We need the floor plate that carries two castors at each end of a 228 kg driverless tug. It is welded in between two side walls, 414 mm apart, a bulkhead and an end lip 210 mm from it.

Seen from above, with the origin on the centreline at the bulkhead's face and the lip at y = -210:
- Castors at (±165, -109): 100 mm high, top plate 2.5 thick, 77 along y and 67 across, M8 bolts at 61.5 × 51.5. They come with M8 × 12 screws.
- Tag reader, hung below: M5 at (30, -55) and (-30, -115).
- Electrical plate, above: M5 spacer bolts with 8 mm studs at (±60, -13) and (±60, -139).
- A bumper lead and a reader lead come up near (60, -171), through a grommet for a 20 mm hole.

With the drive wheels lifted, each castor bears 560 N, up to 30 mm off its swivel axis. Indoor use. 400 a year, the same at both ends.

Everything here bolts on from one side or the other, and a nut above would be hard to reach once the electrical plate is in. So the plate itself holds the threads. At 8 mm it takes the full stud of the spacer bolts, and the castor screws, which reach 9.5 mm past the castor's plate, fill all of it.

I check it as a strip 77 mm wide standing out from the side wall. The wheel can swing to 42 + 30 = 72 mm from the wall: 560 N × 72 mm = 40 N m, or 49 MPa. The real plate is also held by bulkhead and lip.

It is a plain rectangle, 414 × 210 mm, laser-cut from S235, which welds to the walls without trouble. The eight M8 and six M5 holes are drilled and tapped in a jig. The 20 mm grommet hole is cut with the outline. Both ends get the full pattern, so there is only one part to stock.

CAD program (CadQuery, mm):

```python
"""Castor deck. The origin is at the tug's middle: the bulkhead's face lies at y = -615, the lip at y = -825. The underside is z = 0."""

import cadquery as cq

WIDTH = 420
SHEET = 3
HALF = WIDTH / 2
INSIDE = HALF - SHEET
LIP, LEDGE = 828, 108
CASTOR_X = 165
CASTOR_Y = 724
CASTOR_HIGH = 100
CASTOR_BOLTS = (51.5, 61.5)
BULKHEAD_T = 5
OUTER_BULKHEAD = 610
CASTOR_DECK_HOLE, CASTOR_DECK_HOLE_D = (60, -786), 20
READER_Y = -700
READER_SCREW = 30
PLATE_POSTS = [(x, y) for x in (-60, 60) for y in (-628, -754)]


def grid(wide, long, x=0, y=0):
    """The four corners of a bolt pattern."""
    return [(x + i * wide / 2, y + j * long / 2) for i in (1, -1) for j in (1, -1)]


CASTOR_HOLES = [p for s in (1, -1) for p in grid(*CASTOR_BOLTS, s * CASTOR_X, -CASTOR_Y)]
READER_HOLES = [(s * READER_SCREW, READER_Y + s * READER_SCREW) for s in (1, -1)]

deck = cq.Workplane("XY").move(0, SHEET - LIP).box(
    2 * INSIDE,
    LIP - SHEET - OUTER_BULKHEAD - BULKHEAD_T,
    LEDGE - CASTOR_HIGH,
    centered=(True, False, False),
)
for points, d in ((CASTOR_HOLES, 8), (READER_HOLES + PLATE_POSTS, 5), ([CASTOR_DECK_HOLE], CASTOR_DECK_HOLE_D)):
    deck = deck.cut(cq.Workplane("XY").pushPoints(points).circle(d / 2).extrude(LEDGE - CASTOR_HIGH))

result = deck
```
